In a robot reducer's first stage, one pinion drives two of these gears, and each turns a crank. Both cranks must run exactly in phase.

- Pinion: 12 teeth, module 1.5, 20°, profile shift +0.5, teeth thinned by 0.03; centre distance 36 mm. Reduction 3 to 1; play in the mesh 0.06 mm.
- Crank: ten-tooth spline, module 1.25, 25° flanks, 14.75 mm over the tips. One gap is deeper, 1.5 wide down to radius 5.2, and marks the phase. Play on the flanks: 0.01 mm.
- Two shaft circlips, 1 mm thick and up to 21.5 mm across the lugs, with 6 mm between them.
- Room: a round pocket of 59 mm; 9 mm along the axis, clips included.
- Torque 5 N m, 25 in a stop; 600 rpm in grease.
- 24,000 a year.

Three to one gives 36 teeth. The pinion's shift of +0.5 is matched by −0.5 here, which keeps the centres at 36 and brings the tips to 55.5, or 1.75 clear of the pocket.

The tooth force is 5 / 0.027 = 185 N. The gear is 7 mm wide, but the bevels on both faces leave 5.8 mm of tooth at the pitch circle, which makes only 32 N per mm. The blank is forged 16MnCr5. The spline is broached first and the teeth are hobbed on it, so that they run true to the crank; then the gear is carburised and ground on both faces.

One spline tooth is taller, reaching in to radius 5.4, and a gap between the outer teeth lies in line with it. The gear therefore goes on only in phase.

Both faces have a recess 0.5 deep and 29 across. It leaves a 6 mm hub between the circlips and room for their lugs. The two faces are alike, as are the lead-ins at both mouths, so the gear may go on either way round.

The part in CadQuery (millimetres):

```python
"""Spur gear."""

import math
import cadquery as cq

TAPER_BORE = 15
MODULE, PRESSURE_ANGLE, BACKLASH = 1.5, 20, 0.03  # the backlash comes off each wheel
GEAR_TEETH = 36
SHIFT = 0.5
GEAR_TIP_D = MODULE * (GEAR_TEETH + 2 - 2 * SHIFT)
GEAR_W = 7
GEAR_RECESS_D, GEAR_RECESS = 29, 0.5
GEAR_BEVEL_D, GEAR_BEVEL = 45.5, 0.7
SPLINE_TEETH, SPLINE_MODULE, SPLINE_ANGLE, SPLINE_SHIFT, SPLINE_THINNING = 10, 1.25, 25, 1.05, 0.35
SPLINE_PLAY = 0.01  # on the flanks; each gear is paired with its crank
SPLINE_HOLE_MAJOR_D, SPLINE_HOLE_MINOR_D = 15, 12.5
SPLINE_LEAD_D, SPLINE_LEAD = 15.4, 1.2  # at both mouths of the gear's hole
MASTER_TOOTH_W, MASTER_TOOTH_R = 1.3, 5.4


def gap_flank(module, teeth, shift, thinning, angle):
    """One side of the tooth gap on +x, as the hob generates it: the points of the root fillet, and those of the involute."""
    pitch_r, slope, corner_r = module * teeth / 2, math.radians(angle), module / 5
    floor = (shift - 1.25) * module
    flat = (math.pi / 4 - 1.25 * math.tan(slope)) * module + thinning / 2 - corner_r * math.tan(math.pi / 4 - slope / 2)

    def rolled(height, across, normal):
        contact = -height * math.tan(normal)
        turn = (across - contact) / pitch_r
        return (pitch_r + height) * math.cos(turn) - contact * math.sin(turn), (pitch_r + height) * math.sin(turn) + contact * math.cos(turn)

    normals = [(math.pi / 2 - slope) * k / 4 for k in range(5)]
    corner = [(floor + corner_r * (1 - math.cos(n)), flat + corner_r * math.sin(n), n) for n in normals]
    height, across, normal = corner[-1]
    flank = [rolled(*corner[-1])]
    while math.hypot(*flank[-1]) < pitch_r + (shift + 1.02) * module:
        height, across = height + module / 8, across + module / 8 * math.tan(slope)
        flank.append(rolled(height, across, normal))
    return [rolled(*p) for p in corner], flank


def tooth_gaps(module, teeth, shift, thinning, angle, blank_d):
    """The gaps all round the wheel, over the gear's width."""
    root, flank = gap_flank(module, teeth, shift, thinning, angle)
    flank = flank[: next(k for k, p in enumerate(flank) if math.hypot(*p) > blank_d / 2 + module / 50) + 1]
    x, y = flank[-1]
    gap = (
        cq.Workplane("XY")
        .spline(root)
        .spline(flank)
        .lineTo(x + module, y)
        .lineTo(x + module, -y)
        .lineTo(x, -y)
        .spline([(px, -py) for px, py in reversed(flank)])
        .spline([(px, -py) for px, py in reversed(root)])
        .threePointArc((math.hypot(*root[0]), 0), root[0])
        .close()
        .extrude(GEAR_W)
        .val()
    )
    return cq.Workplane("XY").polarArray(0, 0, 360, teeth).eachpoint(lambda loc: gap.moved(loc))


def spline_hole():
    gaps = tooth_gaps(SPLINE_MODULE, SPLINE_TEETH, SPLINE_SHIFT, SPLINE_THINNING - SPLINE_PLAY, SPLINE_ANGLE, TAPER_BORE)
    master_tooth = (
        cq.Workplane("XY", origin=(MASTER_TOOTH_R, 0, 0))
        .box(SPLINE_HOLE_MAJOR_D / 2 - MASTER_TOOTH_R, MASTER_TOOTH_W, GEAR_W, centered=(False, True, False))
    )
    return (
        cq.Workplane("XY")
        .circle(SPLINE_HOLE_MAJOR_D / 2)
        .extrude(GEAR_W)
        .cut(gaps)
        .union(cq.Workplane("XY").circle(SPLINE_HOLE_MINOR_D / 2).extrude(GEAR_W))
        .cut(master_tooth)
    )


tip_r, bevel_r, recess_r, lead_r = GEAR_TIP_D / 2, GEAR_BEVEL_D / 2, GEAR_RECESS_D / 2, SPLINE_LEAD_D / 2
front, rear = GEAR_RECESS, GEAR_W - GEAR_RECESS
half_section = [
    (MASTER_TOOTH_R, front + SPLINE_LEAD), (lead_r, front), (recess_r - GEAR_RECESS, front), (recess_r, 0), (bevel_r, 0), (tip_r, GEAR_BEVEL),
    (tip_r, GEAR_W - GEAR_BEVEL), (bevel_r, GEAR_W), (recess_r, GEAR_W), (recess_r - GEAR_RECESS, rear), (lead_r, rear), (MASTER_TOOTH_R, rear - SPLINE_LEAD),
]
gear = (
    cq.Workplane("XZ")
    .polyline(half_section)
    .close()
    .revolve(360, (0, 0), (0, 1))
    .cut(tooth_gaps(MODULE, GEAR_TEETH, -SHIFT, BACKLASH, PRESSURE_ANGLE, GEAR_TIP_D))
    .cut(spline_hole())
)

result = gear
```
